An air cylinder pushes a slide along a slotted aluminium profile. Its rod end must be held to that profile, at a place the fitter can shift along it.

- The profile's face is 40 mm wide, with a T-slot for M6 nuts along its middle.
- The rod's axis runs parallel to the slot, 27 mm above the face and centred over it.
- The rod ends in an M10 x 1.25 thread. On one of a robot's two cylinders, nuts 16 mm across flats and 5 thick go on both sides of the anchor, and 24 mm of thread must hold both. The other has a joint, 17 mm across flats, on one side, and 17 mm of thread for the anchor and one nut.
- Force along the rod: 295 N pushing, 247 N pulling, reversing each cycle of about 8 s.
- Oily workshop air.
- 600 a year.

This is a small bracket that must slide when loose and hold 295 N when tight. An inverted T does both, milled from a 6061 block.

The base is 28 x 48 x 8 mm with two 6.6 mm holes 32 mm apart, in line with the slot. One screw sits on each side of the upright, so pushing and pulling are held alike. The rod, 10 mm thick, runs over one of them, 8 mm above its head, which is too little for a hex key. To shift the anchor, the fitter vents the air, takes off the outer nut and draws the rod back out of the upright first.

The upright is 10 mm thick and 40 high, with an 11 mm hole 27 mm up. Two nuts and the upright take 20 of the 24 mm of thread; on the joint, one nut and the upright take 15 of 17. The joint's corners end 17.2 mm above the profile, clear of the M6 heads, which reach 14.

Bending at the upright's root is 295 N x 19 mm on 467 mm³, or 12 MPa. The width of 28 leaves 6 mm of the profile's face free on each side.

The part in CadQuery (millimetres):

```python
"""Rod anchor."""

import cadquery as cq

CLEAR = {3: 3.4, 4: 4.5, 5: 5.5, 6: 6.6, 8: 9, 10: 11, 16: 17.5}
ROD_THREAD = 10
KICK_H = 90
KICK_AXIS = 72
HOLDER_T = 10
HOLDER_BASE = 8
HOLDER_SCREWS = [(0, -16), (0, 16)]

bore = CLEAR[ROD_THREAD]

height = KICK_AXIS - KICK_H / 2
post = (
    cq.Workplane("XY")
    .box(28, HOLDER_T, height + 13, centered=(True, True, False))
    .union(cq.Workplane("XY").box(28, 48, HOLDER_BASE, centered=(True, True, False)))
    .cut(
        cq.Workplane("XY")
        .pushPoints(HOLDER_SCREWS)
        .circle(CLEAR[6] / 2)
        .extrude(HOLDER_BASE)
    )
    .cut(
        cq.Workplane("XZ")
        .center(0, height)
        .circle(bore / 2)
        .extrude(HOLDER_T / 2, both=True)
    )
)

result = post
```
